An optical encoder on the back of a servo motor has to be kept free of dust, and its cable needs a firm outlet.

Datum: the motor's rear face, rearward positive; +y is the cable side.
- Motor: 40 mm square, with a round platform 33.97 mm across and 3 mm high, and an O-ring in it at 1.45 mm.
- M1.6 x 6 screws at (±18.3, ±10.6). A 2 mm dowel at (-9.3, 17.9) stands 1.8 mm high.
- Screw heads, or the key for them, need all four corners on a 46 mm circle.
- Encoder and wires fill 32 mm across and reach 20 mm.
- Cable hood: flat base on the plane y = 20, centred at 12 mm, its nose turned 45° from the shaft end toward +x. Two M2 screws, 7.7 mm either side of centre (at x = -5.4, 6.6 mm back, and x = 5.4, 17.4 mm back), reach 2.3 mm in. The wires need a 6 mm hole.
- Total length at most 30 mm. Air inside reaches 85 °C.
- 20,000 a year; any casting die must do without slides.

A closed can that also holds a cable outlet suits a die casting. In A380 it becomes 22.5 mm long, with a 2.2 mm end wall. Everything drafts toward the rear, so the die opens in a straight pull, and the side holes are drilled afterwards.

The mouth is bored to 34 mm for 3.4 mm, with a lead-in that eases it over the O-ring. The flange is 2 mm thick and rises to 3.5 mm at the screws. All four corners are scalloped for the motor's own screws.

The dowel hole is off centre, so the cover fits one way only. It is blind, as are the hood's two M2 holes. Those stop 0.5 and 0.8 mm short of the inside, which tapers, so no dust path runs along the threads.

On the cable side a pad is cast with 0.55 mm of stock and milled flat at 20 mm from the axis, to give the hood an even seat.

The part in build123d (millimetres):

```python
"""Encoder cover."""

import math
from build123d import *

FRAME = 40
CORNER_R = 2
SCALLOP_EDGE, SCALLOP_ROOT, SCALLOP_R, SCALLOP_LIP_R = 12, 13, 4, 1  # room for an M4 head and its key
SMALL_THREAD = 2
LEAD_IN = 0.3
DRAFT = 1
FRONT_L = 7.5
HOUSING_L = 38
HOUSING_END = FRONT_L + HOUSING_L
REAR_L = 6.5
REAR_END = HOUSING_END + REAR_L
PLATFORM_D = 34
DOWEL_AT = (-9.3, 17.9)
DOWEL_HOLE, DOWEL_HOLE_L = 2.2, 2.3  # in the cover
COVER_L, COVER_D, COVER_EDGE_R, CAN_DRAFT = 22.5, 39, 0.8, 0.7
COVER_FLANGE, COVER_LUG, LUG_HALF = 2, 3.5, 13.7
COVER_HOLE = 1.8
COVER_SCREW_AT = (18.3, 10.6)
COVER_ROOM, COVER_FLOOR, COVER_SEAT_L, COVER_DRAFT = 33.2, 2.2, 3.4, 1.5
PAD_W, PAD_FOOT_W, PAD_FOOT, PAD_L, PAD_STOCK, FEEDBACK_HOLE = 21, 26, 12, 22, 0.55, 6
HOOD_SCREW_AT = 7.7
HOOD_THREAD_L, HOOD_DRILL_D, HOOD_DRILL_L, HOOD_DRILL_POINT = 2.9, 1.6, 3.85, 140  # blind in the cover
FEEDBACK_HOOD_Z = 64
FEEDBACK_HOOD_TURN = 45
UP = (Align.CENTER, Align.CENTER, Align.MIN)
DOWN = (Align.CENTER, Align.CENTER, Align.MAX)


def slope(angle):
    return math.tan(math.radians(angle))


def outline(corners, plane=Plane.XY):
    """A sketch through corners (u, v) or (u, v, radius)."""
    with BuildSketch(plane) as shape:
        with BuildLine():
            FilletPolyline(*[c[:2] for c in corners], radius=[c[2] if c[2:] else 0 for c in corners], close=True)
        make_face()
    return shape.sketch


def drafted(sketch, amount, angle):
    """A level sketch extruded along z, with sides that lean in by angle (outward, if it is negative)."""
    with BuildPart() as prisms:
        for face in sketch.faces():
            prism = extrude(face, abs(amount), dir=(0, 0, amount), mode=Mode.PRIVATE).solid()
            add(prism.draft([side for side in prism.faces() if abs(side.normal_at().Z) < 0.5], Plane(face.center(), z_dir=(0, 0, amount)), angle))
    return prisms.part


def frame_corners(scallops):
    """The frame's square, with a scallop at each corner whose angle is listed."""
    half, corners = FRAME / 2, []
    for quarter in range(4):
        scallop = [(half, SCALLOP_EDGE, SCALLOP_LIP_R), (SCALLOP_ROOT, SCALLOP_ROOT, SCALLOP_R), (SCALLOP_EDGE, half, SCALLOP_LIP_R)]
        for x, y, radius in scallop if 45 + 90 * quarter in scallops else [(half, half, CORNER_R)]:
            corners.append((*[(x, y), (-y, x), (-x, -y), (y, -x)][quarter], radius))
    return corners


COVER_HOLES = [(i * COVER_SCREW_AT[0], j * COVER_SCREW_AT[1]) for i in (1, -1) for j in (1, -1)]
HOOD_HOLES = [(0, side * HOOD_SCREW_AT) for side in (1, -1)]


def hood_seat(z, turn=0):
    """Where a hood stands on the cable side: its nose points to the shaft end, turned toward +x by turn."""
    return Location(Plane((0, FRAME / 2, z), x_dir=(math.sin(math.radians(turn)), 0, -math.cos(math.radians(turn))), z_dir=(0, 1, 0)))


def cover_blank():
    """The cover as cast, outside: flange, lugs, can and the hood's pad with its stock."""
    with BuildPart() as blank:
        add(drafted(outline(frame_corners((45, 135, 225, 315))), COVER_LUG, DRAFT))
        with Locations(*[(0, side * (LUG_HALF + 5), COVER_FLANGE) for side in (1, -1)]):
            Box(FRAME, 10, COVER_LUG, align=UP, mode=Mode.SUBTRACT)
        revolve(outline([(0, 0), (COVER_D / 2, 0), (COVER_D / 2 - COVER_L * slope(CAN_DRAFT), COVER_L, COVER_EDGE_R), (0, COVER_L)], Plane.XZ), Axis.Z)
        pad_top = FRAME / 2 + PAD_STOCK
        add(drafted(outline([(PAD_FOOT_W / 2, PAD_FOOT), (PAD_W / 2, pad_top), (-PAD_W / 2, pad_top), (-PAD_FOOT_W / 2, PAD_FOOT)]), PAD_L, CAN_DRAFT))
    return blank.part


def cover_room():
    floor = COVER_L - COVER_FLOOR
    mouth = COVER_ROOM / 2 + (COVER_SEAT_L + 1) * slope(COVER_DRAFT)
    return outline([(0, -1), (mouth, -1), (mouth - (floor + 1) * slope(COVER_DRAFT), floor, 1), (0, floor)], Plane.XZ)


with BuildPart() as cover:
    add(cover_blank())
    split(bisect_by=Plane.XZ.offset(-FRAME / 2))
    revolve(cover_room(), Axis.Z, mode=Mode.SUBTRACT)
    revolve(outline([(0, 0), (PLATFORM_D / 2 + LEAD_IN, 0), (PLATFORM_D / 2, 2 * LEAD_IN), (PLATFORM_D / 2, COVER_SEAT_L), (0, COVER_SEAT_L)], Plane.XZ),
            Axis.Z, mode=Mode.SUBTRACT)
    with Locations(*COVER_HOLES):
        Cylinder(COVER_HOLE / 2, COVER_LUG, align=UP, mode=Mode.SUBTRACT)
    with Locations(DOWEL_AT):
        Cylinder(DOWEL_HOLE / 2, DOWEL_HOLE_L, align=UP, mode=Mode.SUBTRACT)
        with Locations((0, 0, DOWEL_HOLE_L)):
            Cone(DOWEL_HOLE / 2, 0, DOWEL_HOLE / 2 / slope(HOOD_DRILL_POINT / 2), align=UP, mode=Mode.SUBTRACT)
    with Locations(hood_seat(FEEDBACK_HOOD_Z - REAR_END, FEEDBACK_HOOD_TURN)):
        Hole(FEEDBACK_HOLE / 2, depth=6)
        with Locations(*HOOD_HOLES):
            point = HOOD_DRILL_D / 2 / slope(HOOD_DRILL_POINT / 2)
            Hole(SMALL_THREAD / 2, depth=HOOD_THREAD_L)
            Hole(HOOD_DRILL_D / 2, depth=HOOD_DRILL_L - point)
            with Locations((0, 0, point - HOOD_DRILL_L)):
                Cone(0, HOOD_DRILL_D / 2, point, align=DOWN, mode=Mode.SUBTRACT)

result = cover.part
```
